Four parallel rods around a glass tube guide ions with a radio-frequency field of up to 200 V. They stand at the corners of a square, 10.3 mm from the tube's axis in both directions.

- Two plastic holders carry each rod in reamed 10.00 mm through holes. Their inner faces are 82 mm apart. Each holder is 11.5 mm thick, and the rod must stay 2.5 mm short of its outer face.
- The rods also keep the holders at that distance.
- The tube's sheath is 14 mm across; keep 1 mm clear of it. The earthed housing has a 50 mm bore.
- Sprung pins touch the sides of the two lower rods at mid-length; a strap, spot-welded near there, joins each to the rod opposite.
- The rods must be straight and smooth. They work at 60 °C and 2 mbar, without screws or glue.
- 120 a year.

The field is only as even as the rods, so they start as ground stainless 304 bar, which brings diameter, straightness and surface with it. Only the ends are turned.

A rod's centre lies 10.3 x √2 = 14.57 mm from the tube's axis. With 12.7 mm bar its surface is 8.2 mm from that axis, 1.2 mm clear of the sheath, and 4.1 mm clear of the housing.

Each end is a pin, 9 mm long and 10.05 mm across: 0.05 mm over the hole, enough to hold in plastic without glue. A small lead-in starts it straight. The pin ends 2.5 mm inside the holder's outer face.

The shoulders are 82 mm apart and bear on both holders, so four rods and two holders make a rigid cage. The rod is 100 mm long overall.

The part in CadQuery (millimetres):

```python
"""Pole rod."""

import cadquery as cq

REACTOR_L = 100
POLE_D = 12.7
POLE_PIN = 10
POLE_PIN_L = 9
TIGHT = 0.05  # of the press fits in PPS, on the diameter


POLE_END = [(POLE_PIN / 2 - 0.5, 0), ((POLE_PIN + TIGHT) / 2, 0.6), ((POLE_PIN + TIGHT) / 2, POLE_PIN_L), (POLE_D / 2, POLE_PIN_L)]


def pole_out(length):
    return POLE_END + [(r, length - z) for r, z in reversed(POLE_END)]


length = REACTOR_L

result = (
    cq.Workplane("XZ")
    .polyline([(0, 0), *pole_out(length), (0, length)])
    .close()
    .revolve(360, (0, 0, 0), (0, 1, 0))
)
```
